On each drive tray a lever is held shut by a latch that one fingertip releases. Please design the latch as a single piece; the yearly need is 24,000.

Datum: a fixed upright 3 mm pin. The bezel's floor is 4.5 mm behind it and the bezel's front face 15.5 mm ahead. Side walls stand 22 mm to the left and 9 mm to the right, and the recess is 22.7 mm high. The lever's tongue, 10 mm high, reaches from the right to 1 mm left of the pin, with its front face 12.75 mm ahead. Someone may tug the shut lever with 30 N, and it must stay shut. When the lever closes, its tongue pushes the latch aside towards the left.

The return spring stands on the floor 11.5 mm left of the pin: 5.5 mm outside, 4.3 mm inside, 4.5 N at 17.3 mm long, 1.1 N/mm. Finger force stays under 30 N.

Pressing inwards has to move a hook sideways, so the piece rocks on the pin. The finger pad lies to the left, over the spring, and the hook stands ahead of the pin. A 12 degree swing moves the hook 12.8 x 0.21 = 2.7 mm, and it overlaps the tongue by 1.5 mm, so it lets go with travel to spare.

The tongue bears on the hook almost straight in front of the pin. A tug on the lever therefore has next to no arm to turn the button, and 30 N leaves the 3 mm thick neck under 10 MPa.

Two feet behind the pin form a seesaw: the right one rests on the floor when latched, the left one stops the press. A 3.6 mm spigot keeps the spring in place. The spring reaches about 7 N at full press.

I mould it in PC-ABS, parted at half its 22.3 mm height. The pin's hole tapers from 3.4 to 3.2 mm with the draft.

The model, in CadQuery:

```python
"""Tray button."""

import math

import cadquery as cq

DRAFT = 0.5
BEZEL_WALL = 2.0
PIN_D = 3
KNUCKLE_H = 22.3
BUTTON_AT, BUTTON_PAD, BUTTON_SWING, SPIGOT_X = (-29, 6.5), (12.8, 15.5), 12, -11.5


def prism(length, outline, taper):
    """Extrudes a counterclockwise outline up from XY; a taper narrows it on the way."""
    base = [cq.Vector(x, y, 0) for x, y in outline]
    inset = length * math.tan(math.radians(taper))
    sides = [(q - p).normalized() for p, q in zip(base, base[1:] + base[:1])]
    inward = [cq.Vector(-e.y, e.x, 0) for e in sides]
    top = [
        p + (inward[i - 1] + inward[i]) * (inset / (1 + inward[i - 1].dot(inward[i]))) + cq.Vector(0, 0, length)
        for i, p in enumerate(base)
    ]
    loops = [base, top] + [[base[i - 1], base[i], top[i], top[i - 1]] for i in range(len(base))]
    faces = [cq.Face.makeFromWires(cq.Wire.makePolygon(loop, close=True)) for loop in loops]
    return cq.Workplane(obj=cq.Solid.makeSolid(cq.Shell.makeShell(faces)))


def rounds(length, at, way, d, taper):
    """A round pin along a direction; a taper narrows it on the way."""
    end = d / 2 - length * math.tan(math.radians(taper))
    return cq.Workplane(obj=cq.Solid.makeCone(d / 2, end, length, cq.Vector(*at), cq.Vector(*way)))


(back, face), sole = BUTTON_PAD, BEZEL_WALL - BUTTON_AT[1]
swing = math.radians(-BUTTON_SWING)
heel_x = -6.5 * math.cos(swing) - sole * math.sin(swing)
heel_y = -6.5 * math.sin(swing) + sole * math.cos(swing)
span = KNUCKLE_H / 2

pad = prism(span, [(-15.5, face), (-15.5, back), (-6, back), (-2.6, 0), (0.4, 0), (-3, back), (0.5, back), (0.5, back + 0.7), (-1.8, face)], DRAFT)
rocker = prism(span, [(heel_x, heel_y), (0, -3.2), (7.5, sole), (7.5, sole + 2.4), (0, -0.6), (heel_x, heel_y + 2.4)], DRAFT)
knuckle = rounds(span, (0, 0, 0), (0, 0, 1), 6.4, DRAFT)
pin_eye = rounds(span, (0, 0, span), (0, 0, -1), PIN_D + 0.4, DRAFT)
spigot = rounds(2.7, (SPIGOT_X, back + 0.2, 0), (0, -1, 0), 3.6, 5)

button = (
    pad.union(rocker)
    .union(knuckle)
    .cut(pin_eye)
    .mirror("XY", union=True)
    .union(spigot)
)

result = button
```
